This part runs lengthwise between the two rows of steel horns on the inside of a rubber track, and stops the track from slipping off sideways between its rollers.

Datum is the plane of the hanger feet. Eight hangers, 250 apart, are welded to the top of the part; each foot is 44 long and 12 thick. The horn tips run level with this plane, 46 apart inside; the roots are 29 lower and 39 apart. The track's steel cores lie 36 below the plane. Past each end hanger, the next roller housing is 125 away: a boss of radius 40, centred 50 above the plane.

Horns enter from either end, as the machine drives both ways. Side force is up to 2.4 kN anywhere between hangers. Mud and grit. 600 a year.

Flat bar in S355, 30 wide and 15 deep, does this with one cut length and two bends. The width leaves about 6 to each horn, so it touches only when the track bows. The depth leaves 21 above the cores for mud.

Sideways the bar bends over its 30 mm width. A force of 2.4 kN midway between hangers gives 2.4 x 250 / 4 = 150 N m, and over 15 x 30² / 6 = 2,250 mm³ that is 67 MPa. The reserve is there for wear.

A square end would catch horns that come in off line. Both ends are therefore bent up 30 degrees, 20 beyond the last hanger's centre, with a 35 mm toe. The toe ends about 70 beyond that hanger and stays well clear of the roller housing. The bend radius of 30 on the centre line is twice the bar's depth.

CAD program (CadQuery, mm):

```python
"""Guide bar. Runs between the horns, under the roller housings, and keeps the track on in a turn. Both ends are bent up.
x runs along the track and y points up. The origin is in the middle of the bar, so the plane of the hanger feet is at y = 7.5."""

import math
import cadquery as cq

ROLLERS, ROLLER_STEP, ROLLER_MID = 9, 250, 15
GUIDE_W = 30
GUIDE_T = 15
GUIDE_OVER = 20
GUIDE_TOE = 35
GUIDE_ANGLE = 30
GUIDE_R = 30
ROLLER_YS = [ROLLER_MID + (k - ROLLERS // 2) * ROLLER_STEP for k in range(ROLLERS)]
HANGER_YS = [y + ROLLER_STEP / 2 for y in ROLLER_YS[:-1]]
GUIDE_L = HANGER_YS[-1] - HANGER_YS[0] + 2 * GUIDE_OVER  # between its two bends

outer_r = GUIDE_R + GUIDE_T / 2
bend_end = (
    GUIDE_L / 2 + outer_r * math.sin(math.radians(GUIDE_ANGLE)),
    GUIDE_R - outer_r * math.cos(math.radians(GUIDE_ANGLE)),
)

bar = (
    cq.Workplane("XY")
    .moveTo(0, -GUIDE_T / 2)
    .lineTo(GUIDE_L / 2, -GUIDE_T / 2)
    .tangentArcPoint(bend_end, relative=False)
    .polarLine(GUIDE_TOE, GUIDE_ANGLE)
    .polarLine(GUIDE_T, GUIDE_ANGLE + 90)
    .polarLine(GUIDE_TOE, GUIDE_ANGLE + 180)
    .tangentArcPoint((GUIDE_L / 2, GUIDE_T / 2), relative=False)
    .lineTo(0, GUIDE_T / 2)
    .close()
    .extrude(GUIDE_W / 2, both=True)
    .mirror("YZ", union=True)
)

result = bar
```
